Loose weight plates must never slide off the end of their bar, even if someone forgets the collar. Design a catch that lets a plate go on by itself and come off only when a thumb presses the catch down.

Datum: the bar's axis, z up, x toward the bar's free end. The sleeve is 50 across, with a vertical 12 mm bore for the catch. A 5 mm pin crosses the bore horizontally on the axis, square to the bar. Below, a coil spring 11 across stands on a floor at z -21.5. It is 20 long when free and solid at about 5.5. The plates have a 51 mm bore and hang on top of the sleeve, so their edge runs along z 25.

If the lifter leans 10° sideways, eight plates push with about 280 N. Rain and grit get in. Eighty a year.

A round plunger suits the bore. I turn it from 303 stainless, which needs no coat, to 11.9 across, then mill the slot and the ramp.

It stands 8 mm proud, up to z 33. The side toward the plates is upright, so they cannot climb it. The side toward the bar's end is a ramp of about 42°. It starts at z 24, 1 mm below the plate's edge, so a plate going on always meets the slope and pushes the catch down.

A slot, 5.4 wide and 14 long, runs on the cross pin. It holds the catch in, keeps the ramp facing outward and gives 9 mm of travel, which brings the top 1 mm under the sleeve's surface.

The foot ends at z -5.5. The spring is then 16 long at rest, already pressing upward, and 7 when the catch is down, still short of solid.

The part in CadQuery (millimetres):

```python
"""Weight catch."""

import cadquery as cq

SLEEVE_D = 50
CATCH_D = 12
CATCH_PROUD = 8
CATCH_STROKE = 9
CATCH_FOOT = -5.5
SLEEVE_PIN = 5

CATCH_TOP, CATCH_SHANK, CATCH_SLOT = SLEEVE_D / 2 + CATCH_PROUD, CATCH_D - 0.1, SLEEVE_PIN + 0.4
CATCH_RAMP = [(CATCH_D / 2, CATCH_TOP - CATCH_STROKE), (2 - CATCH_D / 2, CATCH_TOP)]  # it faces the end of the bar

r = CATCH_SHANK / 2
body = (
    cq.Workplane("XZ")
    .polyline([(0, CATCH_FOOT), (r - 0.3, CATCH_FOOT), (r, CATCH_FOOT + 0.3), (r, CATCH_TOP - 0.5), (r - 0.5, CATCH_TOP), (0, CATCH_TOP)])
    .close()
    .revolve(360, (0, 0, 0), (0, 1, 0))
)
ramp = (
    cq.Workplane("XZ")
    .polyline([CATCH_RAMP[0], (CATCH_D / 2, CATCH_TOP), CATCH_RAMP[1]])
    .close()
    .extrude(CATCH_D, both=True)
)
slot = (
    cq.Workplane("XZ")
    .center(0, CATCH_STROKE / 2)
    .slot2D(CATCH_STROKE + SLEEVE_PIN, CATCH_SLOT, 90)
    .extrude(CATCH_D, both=True)
)

result = body.cut(ramp).cut(slot)
```
